- Closes the terminal box of a pump motor, IP54; opened with a screwdriver when cables are connected.
- Datum: the lid's sealing plane, at the middle of the box.
- Box rim: 106 × 130 mm. Its opening is about 101 × 119 mm, with corners cut back for the screws.
- Rubber gasket between them, 1.5 mm thick, to be squeezed to 1.2 mm all round.
- Four M4 × 12 pan-head screws on 97 × 118 mm, threaded into ears 9 mm deep.
- Stiff cable ends may push up against the lid.
- Splashing water, knocks from tools, air to 40 °C.
- 3,000 a year.

With screws only at the corners, the long edge between them spans 118 mm and must still press the gasket. A flat plate would bow there. So the lid is a shallow tray: a 5 mm rim with a raised middle, 12 mm high in all, whose sides act as stiffening ribs. The hollow underneath also gives the cables 9 mm more room.

It is die cast in aluminium A380, parted at the rim, with walls of about 3 mm and drafted sides, then drilled and painted. The rim measures 110 × 131 mm and stands slightly over the box, so water drips off outside the joint.

The raised part has the same cut-back corners as the opening, which leaves flat seats for the screw heads. The screws pass the 5 mm rim and the gasket and keep 5.8 mm of thread in the box. The top has a shallow recessed panel, 0.6 mm deep.

Painted all over, the lid would not be surely earthed: it lies on rubber and its screw heads would bear on paint, so a loose lead from the 380 V terminals could make it live. The four screw seats are therefore masked before painting, 9 mm across, so that the screws join bare metal to the earthed box. This leaves a bare ring 0.5 mm wide round each 8 mm head. The box's designer is asked to keep the four threads in the ears free of paint too.

The part in CadQuery (millimetres):

```python
"""Box lid. Its rim lies on z = 0."""

import math
import cadquery as cq

DIE_BLEND = 0.8
BOX_SIZE = (106, 124)
BOX_CORNER = (14, 23)
BOX_WALL = 2.5
LID_SIZE, LID_SCREWS, LID_RIM, LID_HIGH, LID_PANEL = (110, 131), (97, 118), 5, 12, (69, 85, 0.6)
CLEARANCE = {4: 4.5, 5: 5.5, 6: 6.6, 8: 9, 10: 11}


def both_sides(points):
    """Half an outline and its mirror image about u = 0."""
    return points + [(-u, v) for u, v in reversed(points)]


def box_corners(inset):
    """The box's plan: a rectangle whose corners are cut back for the lid's screws."""
    x, y = BOX_SIZE[0] / 2 - inset, BOX_SIZE[1] / 2 - inset
    slant = math.atan2(*BOX_CORNER) / 2
    short = BOX_SIZE[0] / 2 - BOX_CORNER[0] - inset * math.tan(math.pi / 4 - slant)
    long = BOX_SIZE[1] / 2 - BOX_CORNER[1] - inset * math.tan(slant)
    return both_sides([(short, -y), (x, -long), (x, long), (short, y)])


def box_outline(inset, z):
    points = box_corners(inset)
    sketch = cq.Sketch().polygon(points + points[:1]).vertices().fillet(3)
    return sketch.moved(cq.Location((0, 0, z)))


def rounded_rectangle(width, height, radius):
    return cq.Sketch().rect(width, height).vertices().fillet(radius)


def lid_body():
    lid = (
        cq.Workplane("XY")
        .placeSketch(rounded_rectangle(*LID_SIZE, 5.5))
        .extrude(LID_RIM, taper=3)
        .faces(">Z")
        .edges()
        .fillet(1)
    )
    dome = cq.Workplane("XY").placeSketch(box_outline(2, LID_RIM), box_outline(3, LID_HIGH)).loft()
    lid = lid.union(dome)

    rim_top = lid.faces("|Z").faces(">Z[1]").val()
    lid = lid.newObject(rim_top.innerWires()[0].Edges()).fillet(DIE_BLEND)
    lid = lid.faces(">Z").edges().fillet(1.5)

    room = (
        cq.Workplane("XY")
        .placeSketch(box_outline(2 + BOX_WALL, 0), box_outline(3.5 + BOX_WALL, LID_HIGH - 3))
        .loft()
        .faces(">Z")
        .edges()
        .fillet(1.5)
    )
    panel = (
        cq.Workplane(cq.Plane((0, 0, LID_HIGH), (1, 0, 0), (0, 0, -1)))
        .placeSketch(rounded_rectangle(*LID_PANEL[:2], 4))
        .extrude(LID_PANEL[2], taper=55)
    )
    return lid.cut(room).cut(panel)


# The screw seats on the rim stay free of paint, 9 mm across round each hole, to earth the lid
result = (
    lid_body()
    .copyWorkplane(cq.Workplane("XY", origin=(0, 0, LID_HIGH)))
    .rarray(*LID_SCREWS, 2, 2)
    .hole(CLEARANCE[4])
)
```
